We need the outer body of a propeller blade for a spraying drone, for rotors that turn clockwise seen from above.

The blade swings on an upright pivot 46 mm from the shaft, and its tip runs 660 mm from the shaft. At the pivot sits a bronze bush, 12 mm outside and 10 mm long. The hub leaves 12 mm of height there, less two 0.5 mm washers. Its block stands 25 mm inward of the pivot, and the blade must swing more than 82° both ways.

A core comes ready moulded. It fills the middle 38% of your section's thickness out to 495 mm from the pivot, and 3 mm pips on it centre it in the mould. Your body goes round core and bush.

Each blade lifts up to 113 N and pulls about 3.8 kN at 2,200 rpm. It meets rain, spray and grit. 800 a year.

At 800 a year from one shape, a mould pays. The material is nylon with 30% glass, and its strength must be judged damp.

The eye is 11 mm thick and 36 mm wide, with its inner corners rounded by 16 mm, so it swings clear of the hub's block. Beside the bush, (36 − 12) × 11 = 264 mm² of body and core carry 3.8 kN, about 14 MPa. The neck beyond has a fuller section for the same pull.

The blade is 614 mm long from the pivot. Its chord grows to 84 mm at 180 mm out and narrows to 30 mm at the tip. Pitch falls from 21° to 7°, because the outer part meets the air faster. Thickness falls from 11 to 2.2 mm.

The thickest point lies 22% behind the leading edge, which brings the mass forward against flutter. With the core inside, the skin on each of its faces is at most about 3.4 mm thick, so it cools without deep sinks. Both edges end in an upright land of 0.9 mm, where the mould parts.

CAD program (build123d, mm):

```python
"""Blade CW."""

import functools
import math
from build123d import *

BOTH = (1, -1)


def flipped(half):
    """An outline from its half on the +v side."""
    return half + [(p[0], -p[1], *p[2:]) for p in half[::-1]]


def cos(angle):
    return math.cos(math.radians(angle))


def tan(angle):
    return math.tan(math.radians(angle))


HUB_W = 36
EYE_T = 11
EYE_BUSH = 12
SHANK_L, BLADE_EDGE, NECK_END = 28, 0.9, 110
CORE_SHARE, CORE_INSET, PIP_R, PIPS_Y, PIP_ROWS = 0.38, 3, 1.5, (5, 19), slice(3, 9)
CORE_PLAN = [(0, -13), (36, -14, 20), (62, -21, 20), (90, -21, 20), (430, 1, 20), (495, 9, 2), (495, 15, 2), (430, 24, 20), (260, 30, 20), (180, 30, 20),
             (120, 27, 20), (36, 14, 20), (0, 12)]
WING_SHAPE = [(0, 0), (0.04, 0.62), (0.22, 1), (0.6, 0.42), (1, 0)]
NECK_SHAPE = [(0, 0), (0.06, 0.68), (0.3, 1), (0.76, 0.86), (1, 0)]  # fuller, for the pull of 3.8 kN at 2,200 rpm
BLADE_ROWS = [(22, 16, 32, 0, 10, 0), (36, 17, 35, 3, 10.2, 0), (60, 21, 52, 13, 10.6, 0), (90, 27, 72, 20, 10.8, 0), (130, 31, 83, 21, 10.6, 0),
              (180, 33, 84, 19, 10, 1), (250, 33, 79, 16, 9, 2), (340, 31, 71, 13, 7.8, 4), (430, 28, 62, 11, 6.2, 6), (505, 23, 53, 9, 4.6, 7),
              (560, 16, 45, 8, 3.4, 8), (592, 8, 38, 7, 2.7, 8), (614, -2, 30, 7, 2.2, 8)]
ADD, CUT, KEEP = Mode.ADD, Mode.SUBTRACT, Mode.INTERSECT
PLAN, SIDE, END = Plane.XY, Plane.XZ, Plane.YZ  # sketches in (x, y), (x, z) and (y, z)


def outline(points):
    """A closed sketch through (u, v) corners; a third number rounds that corner."""
    with BuildSketch() as sketch:
        Polygon(*[p[:2] for p in points], align=None)
        for u, v, radius in (p for p in points if len(p) == 3):
            fillet(sketch.vertices().sort_by_distance((u, v, 0))[0], radius)
    return sketch.sketch


def discs(d, centres=((0, 0),), bore=0):
    with BuildSketch() as sketch:
        with Locations(*centres):
            Circle(d / 2)
            if bore:
                Circle(bore / 2, mode=CUT)
    return sketch.sketch


def inset(points, by):
    """The corners of an anticlockwise outline, moved inward."""
    moved = []
    for before, here, after in zip(points[-1:] + points, points, points[1:] + points[:1]):
        a, b = (Vector(*here[:2]) - Vector(*before[:2])).normalized(), (Vector(*after[:2]) - Vector(*here[:2])).normalized()
        shift = Vector(-a.Y - b.Y, a.X + b.X) * (by / (1 + a.dot(b)))
        moved.append((here[0] + shift.X, here[1] + shift.Y, *[r - math.copysign(1, a.cross(b).Z) * by for r in here[2:]]))
    return moved


def prism(sketch, plane, low, high, mode=ADD):
    """Extrudes a sketch between two coordinates of the axis that is square to its plane."""
    axis = Vector(*map(abs, plane.z_dir))
    extrude(Pos(axis * low) * (plane * sketch), amount=high - low, dir=axis, mode=mode)


def drafted(points, low, high, narrower, mode=ADD):
    """An outline that narrows on its way from one height to another."""
    loft([Pos(0, 0, low) * outline(points), Pos(0, 0, high) * outline(inset(points, narrower))], ruled=True, mode=mode)


def turned(profile, at=Location(), mode=ADD):
    """Revolves (radius, z) corners about the z of a place."""
    revolve(at * (SIDE * outline(profile)), Axis(at), mode=mode)


def solid_of(profile):
    """Closes an outside profile along the axis."""
    return [(0, profile[0][1]), *profile, (0, profile[-1][1])]


def aerofoil(x, lead, chord, pitch, thick, rise, depth=1):
    """A flat-bottomed section with a narrow upright land at both edges, where the mould parts; with less depth, its middle layer."""
    def point(share, above):
        y = lead - share * chord * cos(pitch)
        return y, rise + y * tan(pitch) + above

    belly = max(0.1, 0.5 - (x - BLADE_ROWS[0][0]) / 200)  # share of the thickness under the chord
    neck = max(0, (NECK_END - x) / (NECK_END - BLADE_ROWS[0][0]))
    shape = [(s + neck * (u - s), t + neck * (v - t)) for (s, t), (u, v) in zip(WING_SHAPE, NECK_SHAPE)]
    bulge = thick - BLADE_EDGE
    upper, lower = ([point(s, t * bulge * (0.5 - belly) + side * depth * (BLADE_EDGE + t * bulge) / 2) for s, t in shape] for side in BOTH)
    with BuildSketch(END.offset(x)) as section:
        with BuildLine():
            for skin in (upper, lower):
                add(Edge.make_spline([Vector(p) for p in skin], parameters=[0, 0.14, 0.36, 0.68, 1]))
            Line(upper[0], lower[0])
            Line(upper[-1], lower[-1])
        make_face()
    return section.sketch


@functools.cache
def blade_skin():
    r = HUB_W / 2
    with BuildPart() as skin:
        loft([aerofoil(*row) for row in BLADE_ROWS])
        for side in BOTH:
            drafted([(-r, -r, r - 2), (SHANK_L, -r, 2), (SHANK_L, r, 2), (-r, r, r - 2)], 0, side * EYE_T / 2, 0.1)
    return skin.part


@functools.cache
def core_web():
    r = HUB_W / 2 - CORE_INSET
    with BuildPart() as web:
        loft([aerofoil(*row, CORE_SHARE) for row in BLADE_ROWS])
        prism(outline(CORE_PLAN), PLAN, -HUB_W, HUB_W, KEEP)
        prism(outline(flipped([(SHANK_L - CORE_INSET, r, 1), (-r, r, r - 2)])), PLAN, -CORE_SHARE * EYE_T / 2, CORE_SHARE * EYE_T / 2)
    return web.part


def core_pips(mode=ADD):
    for x, _, _, pitch, thick, rise in BLADE_ROWS[PIP_ROWS]:
        for y in PIPS_Y:
            turned(solid_of([(PIP_R - 0.2, thick), (PIP_R, 0), (PIP_R - 0.2, -thick)]), Pos(x, y, rise + y * tan(pitch) + thick / 3), mode)


@functools.cache
def make_blade_ccw():
    web, skin = core_web(), blade_skin()
    with BuildPart() as blade:
        add(skin)
        prism(discs(EYE_BUSH), PLAN, -EYE_T, EYE_T, CUT)
        add(web, mode=CUT)
        core_pips(CUT)
    return blade.part


piece = make_blade_ccw()
plane = SIDE

with BuildPart() as twin:
    add(piece)
    mirror(about=plane, mode=Mode.REPLACE)

result = twin.part
```
